A fitter sets how fast an air cylinder's cushion empties by turning this throttle screw. Heights are from the rim of the 2 mm orifice that it closes; sizes in mm.
- Bore above the orifice: 3.5 diameter to 2.8, M4 x 0.5 to 8.6, then a smooth 6 bore that flares to 7 between 12.8 and 13.7.
- A 4.5 x 1 O-ring seals in the smooth bore and must never reach the flare.
- At 13.7 lies a fixed disc, 1.5 thick, with a 4.8 hole. It must stop the screw after three turns from shut.
- The cap's outer surface is at 16; nothing may stand above it.
- Set with a flat screwdriver.
- Pressure 10 bar; greased at assembly, air without oil; -20 to +80 °C.
- 24,000 a year.

Fine threads and a true cone at 24,000 a year suit brass C360 bar, turned and threaded in one chucking, then slotted and nickel plated.

The tip is a cone at 20° to the axis. It closes on the orifice's rim and opens gradually over the 1.5 mm that three turns give.

A 5.8 mm head runs in the smooth bore. Its top is at 12.2 when shut, so it meets the disc after exactly 1.5 mm. At 10 bar the air pushes it out with only 1 × 28 mm² = 28 N.

The O-ring's groove ends at 11.0 when shut and 12.5 when wide open, just below the flare. The ring is squeezed to 0.75 mm, and its friction helps to hold the setting.

A 4.4 mm stem runs in the disc's hole, with a slot 1 mm wide and 1.2 mm deep. Shut, it ends at 14.2, which is 1 mm below the disc's top, so the screwdriver must enter the hole: a 4 mm blade does. Wide open, the stem reaches 15.7 and stays below the surface.

The model, in build123d:

```python
"""Cushion needle."""

import math
from build123d import *

BREAK = 0.3
RETAINER_Y = 23.7
GLAND_LEAD_L = 0.9  # opens the gland to 7 for the 6.5 ring
NEEDLE_THREAD_D = 4
NEEDLE_PITCH = 0.5
SEAT_Y = 10
ORIFICE_D = 2
NEEDLE_TURNS = 3
NEEDLE_LIFT = NEEDLE_TURNS * NEEDLE_PITCH
NEEDLE_CONE, NEEDLE_TIP_D, NEEDLE_SHANK_D = 20, 1, 2.8
NEEDLE_THREAD_Z, NEEDLE_RELIEF_D, NEEDLE_RELIEF_W = 3.6, 3.3, 1.3
NEEDLE_HEAD_D, NEEDLE_HEAD_L = 5.8, 3.2
NEEDLE_HEAD_TOP = RETAINER_Y - SEAT_Y - NEEDLE_LIFT
NEEDLE_HEAD_Z = NEEDLE_HEAD_TOP - NEEDLE_HEAD_L
NEEDLE_GROOVE_D, NEEDLE_GROOVE_W = 4.5, 1.3
NEEDLE_GROOVE_Z = NEEDLE_HEAD_TOP - GLAND_LEAD_L - BREAK - NEEDLE_GROOVE_W  # stays under the lead-in with the needle wide open
NEEDLE_STEM_D, NEEDLE_TOP = 4.4, NEEDLE_HEAD_TOP + 2
SLOT_W, SLOT_DEPTH = 1, 1.2
SMALL_BREAK = 0.2
DOWN = (Align.CENTER, Align.CENTER, Align.MAX)


def slope(degrees):
    return math.tan(math.radians(degrees))


def section(*points):
    """Half section of a round piece, from (diameter, z) corners."""
    with BuildSketch(Plane.XZ) as half:
        with BuildLine():
            Polyline(*[(d / 2, z) for d, z in points], close=True)
        make_face()
    return half.sketch


def groove(d0, d1, z, width):
    """Half section of a groove between two diameters."""
    return section((d0, z), (d1, z), (d1, z + width), (d0, z + width))


def rims(part, d, z):
    """The circular edges of that diameter at that height."""
    return [e for e in part.edges().filter_by(GeomType.CIRCLE) if abs(2 * e.radius - d) < 0.01 and abs(e.arc_center.Z - z) < 0.01]


def cone_z(d):
    """Where the needle's cone has that diameter."""
    return (d - ORIFICE_D) / 2 / slope(NEEDLE_CONE)


with BuildPart() as needle:
    revolve(section((0, cone_z(NEEDLE_TIP_D)), (NEEDLE_TIP_D, cone_z(NEEDLE_TIP_D)), (NEEDLE_SHANK_D, cone_z(NEEDLE_SHANK_D)), (NEEDLE_SHANK_D, NEEDLE_THREAD_Z),
                    (NEEDLE_THREAD_D, NEEDLE_THREAD_Z), (NEEDLE_THREAD_D, NEEDLE_HEAD_Z), (NEEDLE_HEAD_D, NEEDLE_HEAD_Z), (NEEDLE_HEAD_D, NEEDLE_HEAD_TOP),
                    (NEEDLE_STEM_D, NEEDLE_HEAD_TOP), (NEEDLE_STEM_D, NEEDLE_TOP), (0, NEEDLE_TOP)), Axis.Z)
    chamfer(rims(needle, NEEDLE_THREAD_D, NEEDLE_THREAD_Z), BREAK)
    chamfer(rims(needle, NEEDLE_HEAD_D, NEEDLE_HEAD_Z), SMALL_BREAK)
    revolve(groove(NEEDLE_RELIEF_D, NEEDLE_THREAD_D, NEEDLE_HEAD_Z - NEEDLE_RELIEF_W, NEEDLE_RELIEF_W), Axis.Z, mode=Mode.SUBTRACT)
    revolve(groove(NEEDLE_GROOVE_D, NEEDLE_HEAD_D, NEEDLE_GROOVE_Z, NEEDLE_GROOVE_W), Axis.Z, mode=Mode.SUBTRACT)
    with Locations((0, 0, NEEDLE_TOP)):
        Box(NEEDLE_HEAD_D, SLOT_W, SLOT_DEPTH, align=DOWN, mode=Mode.SUBTRACT)

result = needle.part
```
